A small adjusting screw throttles the air that brakes a pneumatic piston at the end of its stroke. A fitter sets it with a hand key, and it must stay where it's set.

Measure from the edge of its seat, a 1.2 mm hole, outward along the screw. Air comes in from the side between 1.0 and 2.4. The hole is tapped M3 × 0.5 from 1.2 to 5.0, and is 4.0 in diameter beyond that. At 8.35 a lip narrows it to 3.5; the lip is formed after the screw is in, and must stop it 1.5 turns from shut. The surrounding surface is as low as 10.2 near the screw, and nothing may stand out of it. An O-ring 2.3 × 1 is to seal in the 4.0 bore.

Pressure reaches 1.2 MPa, at -20 to 70 C. We need 6,000 a year.

Fine control calls for a slim cone. Mine grows from 0.8 to 1.6 over 2 mm and meets the 1.2 seat at mid-length. Opened 1.5 turns, or 0.75 mm, it's still 0.9 across at the seat's edge, so the gap grows gently to 0.5 mm².

The M3 thread starts at 2.4, just clear of the side inlet, and is four pitches long. A 2.3 neck separates it from the head. The 3.92 head carries the O-ring in a 1.3 wide groove with 20% squeeze, which seals and also gives the friction that holds the setting. Its shoulder at 7.6 meets the lip after 0.75 mm. A 3.2 boss passes through the lip and ends at 8.9, or 9.65 when fully open, still below the surface. It has a 1.5 hexagon socket.

Brass C360 turns cleanly at this size, in one holding. The socket is broached and the needle nickel plated.

CAD program (OpenSCAD, mm):

```openscad
// Cushion needle.

$fn = 96;
eps = 0.01;

RUNNING_PLAY = 0.08;
EDGE = 0.3;
SMALL_EDGE = 0.2;
DRILL_POINT = 118;
GLAND_WIDTH = 1.3;
GLAND_DEPTH = 0.8;  // 20% squeeze
NEEDLE_BORE = 4;
NEEDLE_THREAD = 3;
NEEDLE_TIP_D = 0.8;
NEEDLE_STEM_D = 1.6;
NEEDLE_CONE_L = 2;
NEEDLE_THREAD_Z = 2.4;
NEEDLE_NECK_Z = 4.4;
NEEDLE_HEAD_Z = 5.3;
NEEDLE_GLAND_Z = 5.8;
NEEDLE_BOSS_Z = 7.6;
NEEDLE_TOP_Z = 8.9;
NEEDLE_NECK_D = 2.3;
NEEDLE_HEAD_D = NEEDLE_BORE - RUNNING_PLAY;
NEEDLE_BOSS_D = 3.2;
NEEDLE_KEY = 1.5;
NEEDLE_KEY_DEPTH = 1.2;  // ISO 2936 key
CHIP_ROOM = 0.3;  // under a broached socket

// Length of a twist drill's point.
function point_length(d) = d / 2 / tan(DRILL_POINT / 2);

// A blind hole with the drill's point, sunk from z = 0.
module drilling(d, depth) {
    rotate_extrude()
        polygon([
            [0, -depth - point_length(d)],
            [d / 2, -depth],
            [d / 2, eps],
            [0, eps]
        ]);
}

module hex_socket(flats, depth, z) {
    translate([0, 0, z]) {
        // facets parallel to the flats
        rotate(180 / $fn)
            drilling(flats, depth + CHIP_ROOM);
        translate([0, 0, -depth])
            cylinder(r = flats / 2 / cos(30), h = depth + eps, $fn = 6);
    }
}

module needle_body() {
    gland_r = NEEDLE_BORE / 2 - GLAND_DEPTH;
    rotate_extrude()
        polygon([
            [0, -NEEDLE_CONE_L / 2],
            // tip and stem
            [NEEDLE_TIP_D / 2, -NEEDLE_CONE_L / 2],
            [NEEDLE_STEM_D / 2, NEEDLE_CONE_L / 2],
            [NEEDLE_STEM_D / 2, NEEDLE_THREAD_Z],
            // thread
            [NEEDLE_THREAD / 2 - EDGE, NEEDLE_THREAD_Z],
            [NEEDLE_THREAD / 2, NEEDLE_THREAD_Z + EDGE],
            [NEEDLE_THREAD / 2, NEEDLE_NECK_Z],
            // neck
            [NEEDLE_NECK_D / 2, NEEDLE_NECK_Z],
            [NEEDLE_NECK_D / 2, NEEDLE_HEAD_Z],
            // head, with its gland
            [NEEDLE_HEAD_D / 2 - SMALL_EDGE, NEEDLE_HEAD_Z],
            [NEEDLE_HEAD_D / 2, NEEDLE_HEAD_Z + SMALL_EDGE],
            [NEEDLE_HEAD_D / 2, NEEDLE_GLAND_Z],
            [gland_r, NEEDLE_GLAND_Z],
            [gland_r, NEEDLE_GLAND_Z + GLAND_WIDTH],
            [NEEDLE_HEAD_D / 2, NEEDLE_GLAND_Z + GLAND_WIDTH],
            [NEEDLE_HEAD_D / 2, NEEDLE_BOSS_Z],
            // boss
            [NEEDLE_BOSS_D / 2, NEEDLE_BOSS_Z],
            [NEEDLE_BOSS_D / 2, NEEDLE_TOP_Z],
            [0, NEEDLE_TOP_Z]
        ]);
}

module needle() {
    difference() {
        needle_body();
        hex_socket(NEEDLE_KEY, NEEDLE_KEY_DEPTH, NEEDLE_TOP_Z);
    }
}

needle();
```
